- Joins piston and connecting rod in a two-stroke that can reach 42,000 rpm.
- Measured along the pin from the rod's middle, the piston's slot runs from -2.4 to +4.4 mm. Holes of 4.00 mm continue outward on both sides.
- Clip grooves in those holes have their inner edges at ±6.85 mm.
- The rod's bronze bush has a 4.00 mm bore and is 4 mm long.
- The positive end sweeps past the exhaust port and the negative end past a fresh-charge port. Gas must not pass between them.
- Load 1.3 kN, reversing. Piston acceleration 208,000 m/s². Oil mist only.
- 4,000 a year.

Mass and leakage pull against each other here: a hollow pin is lighter, but open at both ends it would join the two ports. So the pin is drilled 2.2 mm from one end only, and the end toward the exhaust stays shut by about 0.9 mm. The hole saves 0.36 g, or 75 N at full speed.

The outside is 3.98 mm, to float in both piston and bush. The length is 13.6 mm, 0.1 mm less than the space between the grooves.

With reactions taken at the middle of each boss, bending is 1,300 x 4.6 x 5.6 / 10.2 = 3,280 N mm. On a section modulus of 5.6 mm³ that is 585 MPa. This calls for hardened bearing steel, 100Cr6, which also gives the bush a hard, smooth partner. The pin is turned, drilled, hardened and ground.

CAD program (FreeCAD, mm):

```python
"""Piston pin."""

import FreeCAD as App
import Part
from FreeCAD import Vector

PIN_D, PIN_BORE, PIN_LENGTH, PIN_FLOOR = 3.98, 2.2, 13.6, 5.2  # shut toward the exhaust port

# A drilled hole along Z, with its 118 degree point beyond the floor.
point = 0.3 * PIN_BORE
bottom = Vector(0, 0, -PIN_LENGTH / 2)
drilled = Part.makeCylinder(PIN_BORE / 2, PIN_FLOOR + PIN_LENGTH / 2, bottom).fuse(
    Part.makeCone(PIN_BORE / 2, 0.01 / 2, point, Vector(0, 0, PIN_FLOOR))
)

pin = Part.makeCylinder(PIN_D / 2, PIN_LENGTH, bottom).cut(drilled)

result = pin
Part.show(result)
```
